In the luffing linkage of a crane's jib, two parallel links push together on one 40 mm pin with up to 220 kN. Each link is 20 mm thick and 104 mm wide at its end, and their outer faces are 194 mm apart. We need the piece that joins the two ends and holds the pin's bearings: two dry-running wrapped bushes, 44 mm outside and 40 mm long, one at each end. The bushes must stay in line, or their thin lining wears at the edges. The pin's supports stand 201 mm apart, with shims between. One goes into each of the 30 cranes a year.

One tube through both links does the joining and the bearing at once. It is 194 mm long, flush with the links' outer faces, which leaves 3.5 mm a side for the shims. The outside is 56 mm, so it passes through the links and is welded into them, with 24 mm of link left round it.

The 44 mm bore leaves a 6 mm wall, enough to back the pressed-in bushes. Their load is 110,000 / (40 × 40) = 69 MPa each, fit for a slow joint.

The alignment decides the process. Welding pulls the tube out of true, so I turn it from S355 with stock left in the bore and bore both seats in one pass after the links are welded on. Two separate bosses could be bored in line too, but only a through tube keeps them so under load. The edges are chamfered 1 mm, which leads the bushes in.

CAD program (build123d, mm):

```python
"""Anchor tube."""

import math
from build123d import *

FOOT_YS = (85, 97)
JIB_BUSH = (40, 44)
ADD = Mode.ADD


def rounded_path(corners, radii, closed):
    """Lines through the corners, with an arc of the given radius in each."""
    runs = []
    for k, (p, r) in enumerate(zip(corners, radii)):
        if not r:
            runs.append([p])
            continue
        a, b = (corners[k - 1] - p).normalized(), (corners[(k + 1) % len(corners)] - p).normalized()
        half = math.radians(a.get_angle(b)) / 2
        runs.append([p + a * (r / math.tan(half)), p + (a + b).normalized() * (r / math.sin(half) - r), p + b * (r / math.tan(half))])
    edges = []
    for run, following in zip(runs, runs[1:] + runs[:closed]):
        edges += [Edge.make_three_point_arc(*run)] if len(run) == 3 else []
        edges += [Edge.make_line(run[-1], following[0])] if (run[-1] - following[0]).length > 1e-4 else []
    return Wire(edges)


def outline(points):
    """A face through points (u, v) or (u, v, corner radius)."""
    turn = sum(a[0] * b[1] - a[1] * b[0] for a, b in zip(points, [*points[1:], points[0]]))
    points = points if turn > 0 else points[::-1]
    return Face(rounded_path([Vector(p[0], p[1]) for p in points], [p[2] if len(p) > 2 else 0 for p in points], True))


def spun(profile, mode=ADD, place=Location()):
    """Revolves (radius, height) points about Z."""
    revolve(place * (Plane.XZ * outline(profile)), Axis.Z.located(place), mode=mode)


def turned(profile):
    with BuildPart() as part:
        spun(profile)
    return part.part


def sleeve(bore, d, length, edge=1):
    r, R = bore / 2, d / 2
    return turned([(r + edge, 0), (R - edge, 0), (R, edge), (R, length - edge), (R - edge, length), (r + edge, length), (r, length - edge), (r, edge)])


with BuildPart() as part:
    add(Pos(0, 0, -FOOT_YS[1]) * sleeve(JIB_BUSH[1], 56, 2 * FOOT_YS[1]))

result = part.part
```
